- Shields a circuit board in a robot joint when the cap is off, and holds the wires that come up the joint's axis.
- Datum: the joint's axis; 0° points to the side port.
- Rests on three M3 standoffs at radius 37.5 mm, at 60°, 180° and 300°, 16 mm above the board. Three more screw in on top.
- Must leave free:
  - two plugs at x = 27.8 mm, y = ±9.5 mm, with wires from the port;
  - a plug at radius 32.3 mm, 240°, 16.6 mm high;
  - a solenoid at radius 35 mm, 120°, 10 mm radially by 12 mm, whose button a finger must reach.
- A nylon grommet with a 10.9 mm shank lines the wires' way through the middle. A cable tie holds wires and grommet at radius 10.5 mm, towards 240°.
- The cap around it is 83.8 mm inside.
- Load: the tug of five twisting wires. 5,000 a year.

Nothing here needs a bend or a boss, so a flat plate cut from 1.5 mm 5052 sheet will do. Changing its outline needs no new tool.

The plate is a disc of 81.6 mm, which leaves about 1 mm to the cap all round and 1.7 mm of metal outside the standoff holes. Three openings run out to the edge. The port side is cut away beyond x = 21.8 mm, so both plugs can be pulled and their wires pass. A 21 mm slot clears the plug at 240°, which stands higher than the plate's underside. A 14 mm slot lets a finger reach the solenoid's button.

The middle hole is 11 mm for the grommet. Two slots, 4 × 1.8 mm and 6 mm apart, take the cable tie, so the wires' twist ends at the plate and doesn't reach the plug. Outline corners have a 1 mm radius to spare wires and fingers.

CAD program (build123d, mm):

```python
"""Large cover plate."""

from dataclasses import dataclass
from functools import cache
from math import cos, hypot, radians, sin
from typing import NamedTuple
from build123d import *

WRIST_2 = 85.35


class Thread(NamedTuple):
    d: float
    pitch: float
    head: float = 0  # ISO 4762
    clear: float = 0
    counterbore: float = 0

    @property
    def core(thread):
        return thread.d - thread.pitch


M2, M2_5, M3 = Thread(2, 0.4, 3.8, 2.2, 4.2), Thread(2.5, 0.45, 4.5, 2.7, 4.8), Thread(3, 0.5, 5.5, 3.2, 5.8)
WALL = 3
LEAD_ANGLE = -16
POST_ANGLES = (60, 180, 300)  # from the port
CAP_WALL = 2
TIP_GAP = 0.2
RING_WALL, RING_PROUD, SLIDE_RING = 1, 0.25, 0.8
FLANGE_PILOT = 3
GROOVE_DEPTH = 0.8
BEARING_WIDTH = 5
SEAL_WIDTH = 3
WINDING_GAP = 0.5
WAVE_GAP = 1.2
ARM_BEARING, WRIST_BEARING = (6803, 17, 26, BEARING_WIDTH), (6802, 15, 24, BEARING_WIDTH)  # number, bore, outside, width
BOARD_Z = 16
BOARD = 1.6
COVER = 1.5
CAP_STANDOFF = 5
PIN_ANGLE = 120
SOLENOID = (10, 12, 16)
COVER_HOLE = 11
SHAFT_PLUG_ANGLE = 240
TIE_RADIUS = 10.5
SLIP_RING_SCREWS = 8.5
SLIP_RING_ANGLE = 150


@dataclass(eq=False)
class Size:
    """A joint module. Its z runs from the output seam to the cap, its x to the port. Round sizes are radii."""

    name: str
    r: float
    cross: float  # output seam to the port's axis
    port: float  # axis to the port's seam
    rim: float  # port's axis to the middle of the sloping rim
    cap: float  # port's axis to the top of the cap
    cap_edge: float
    post: float  # circle of the cap screws
    ring: float  # width of the seam ring
    # coupling
    lip: float
    neck: float
    lip_edge: float
    tooth: float
    clamp_screw: tuple  # thread, length, distance from the axis, seat
    # gear
    gear: int
    flex: float
    gear_r: float
    flange: float
    spline: float
    race: float
    roller: float  # diameter
    roller_circle: float
    brim: float
    plate: float
    screw: Thread
    flange_screw: tuple  # length, circle, seat
    flange_screws: int
    gear_screw: tuple  # length, circle, count
    # motor and head
    stator: float
    rotor: float
    stack: float
    winding: float
    rotor_seat: float
    bearing: tuple  # the front one
    standoff: float
    plug: str
    star_arms: int
    brake_wave: tuple  # thickness, force
    rated: float
    peak: float
    speed: float
    amps: float

    def __post_init__(s):
        s.half, s.bore, s.top = s.ring / 2, s.neck - WALL, s.cross + s.cap
        s.face = TIP_GAP - s.tooth / 2
        s.mouth = s.half + SLIDE_RING
        s.clamp_r = s.r + RING_PROUD - RING_WALL
        s.spline_top = s.flange + s.spline
        s.brim_z = s.spline_top + s.race
        s.plate_z = s.brim_z + s.brim
        s.roller_z, s.brim_r = s.brim_z - 1.4 * s.roller, s.roller_circle + 0.5
        s.flange_holes_end = s.flange_screw[2] + s.flange_screw[0] + 2 * s.screw.pitch
        s.flange_seal, s.brim_seal = round(4 * (s.flex + 0.1 - GROOVE_DEPTH)) / 2, round(2 * s.brim_r + 1.6)  # bores of the O-rings
        s.shoulder = s.plate_z + s.plate
        s.gear_seat = s.spline_top + 0.5
        s.teeth_z = s.flange + FLANGE_PILOT + 0.5
        s.nose_seal_z = s.flange + FLANGE_PILOT - SEAL_WIDTH
        s.front_bearing_z = s.shoulder - BEARING_WIDTH
        s.shaft_seal_z = s.front_bearing_z - WAVE_GAP - SEAL_WIDTH
        s.floor = s.shoulder + 3 * s.screw.d + 1
        s.stack_z = s.shoulder + WINDING_GAP + s.winding
        s.stack_top = s.stack_z + s.stack
        s.rear_wall = s.stack_top + s.winding + WINDING_GAP
        s.deck = s.rear_wall + BEARING_WIDTH
        s.board_top = s.deck + BOARD_Z + BOARD
        s.cover_z = s.board_top + s.standoff
        s.notch_z = s.cover_z + COVER + CAP_STANDOFF + CAP_WALL
        s.journal, s.bearing_r = s.bearing[1] / 2, s.bearing[2] / 2
        s.pin = s.stator + WALL
        s.window = (*polar(s.stator + 1, LEAD_ANGLE), s.stack_top + 1)
        s.board_r = s.r - WALL - 0.7
        s.board_flat = s.board_r - 6.5
        out, beside = (7, 9.5) if s.plug == "VH" else (4.8, 7)
        s.sockets = {"shaft": polar(s.board_r - out - 2, SHAFT_PLUG_ANGLE), "port": (s.board_flat - out, beside), "motor": (s.board_flat - out, -beside)}


def polar(r, angle):
    return r * cos(radians(angle)), r * sin(radians(angle))


LARGE = Size("Large", r=45, cross=66, port=54, rim=36, cap=56, cap_edge=7, post=37.5, ring=7.5,
             lip=36.8, neck=34.9, lip_edge=1.6, tooth=1.4, clamp_screw=(M3, 16, 39.9, 8),
             gear=20, flex=25.7, gear_r=42, flange=7, spline=10.5, race=14, roller=3, roller_circle=33.2, brim=3, plate=3.5,
             screw=M3, flange_screw=(18, 30, 4), flange_screws=16, gear_screw=(25, 39, 12),
             stator=32, rotor=19, stack=21, winding=5, rotor_seat=10, bearing=ARM_BEARING, standoff=16, plug="VH",
             star_arms=4, brake_wave=(0.5, 280), rated=40, peak=56, speed=180, amps=4.2)
SMALL = Size("Small", r=31.5, cross=47, port=WRIST_2 - 47, rim=28, cap=47, cap_edge=7, post=24.5, ring=6.5,
             lip=24.8, neck=23.2, lip_edge=1.3, tooth=1, clamp_screw=(M2_5, 12, 27.2, 6.5),
             gear=14, flex=18, gear_r=29, flange=5, spline=9, race=8.5, roller=2, roller_circle=22.7, brim=2, plate=2.5,
             screw=M2, flange_screw=(14, 20.3, 2.7), flange_screws=8, gear_screw=(16, 26.8, 8),
             stator=19, rotor=12, stack=14, winding=3, rotor_seat=9.5, bearing=WRIST_BEARING, standoff=10, plug="XH",
             star_arms=3, brake_wave=(0.3, 60), rated=9, peak=12, speed=360, amps=2.25)


def posts(s):
    return [polar(s.post, a) for a in POST_ANGLES]


def solenoid_place(s):
    return Rot(0, 0, PIN_ANGLE) * Pos(s.pin, 0)


def cover_edge(s):
    """Where the cover plate ends, short of the plugs at the port."""
    return s.sockets["port"][0] - 6


def cover_outline(s):
    inward = (Align.MIN, Align.CENTER)
    with BuildSketch() as plate:
        Circle(s.post + 3.3)
        with Locations((cover_edge(s), 0)):
            Rectangle(s.r, 2 * posts(s)[0][1] - 9, align=inward, mode=Mode.SUBTRACT)
        with Locations(solenoid_place(s) * Pos(-SOLENOID[0] / 2 - 1, 0)):
            Rectangle(s.r, SOLENOID[1] + 2, align=inward, mode=Mode.SUBTRACT)
        with Locations(Rot(0, 0, SHAFT_PLUG_ANGLE) * Pos(hypot(*s.sockets["shaft"]) - 6, 0)):
            Rectangle(s.r, 2 * s.sockets["port"][1] + 2, align=inward, mode=Mode.SUBTRACT)
        fillet(plate.vertices(), 1)
        Circle(COVER_HOLE / 2, mode=Mode.SUBTRACT)
        with Locations(posts(s)):
            Circle(M3.clear / 2, mode=Mode.SUBTRACT)
        with Locations(Rot(0, 0, SHAFT_PLUG_ANGLE) * Pos(TIE_RADIUS, 0)), GridLocations(0, 6, 1, 2):  # slots for a cable tie
            SlotOverall(4, 1.8, mode=Mode.SUBTRACT)
        if s is SMALL:
            with PolarLocations(SLIP_RING_SCREWS, 2, SLIP_RING_ANGLE):
                Circle(M2.clear / 2, mode=Mode.SUBTRACT)
    return plate.sketch


@cache
def make_cover_plate(s):
    with BuildPart() as plate:
        extrude(cover_outline(s), COVER)
    return plate.part


result = make_cover_plate(LARGE)
```
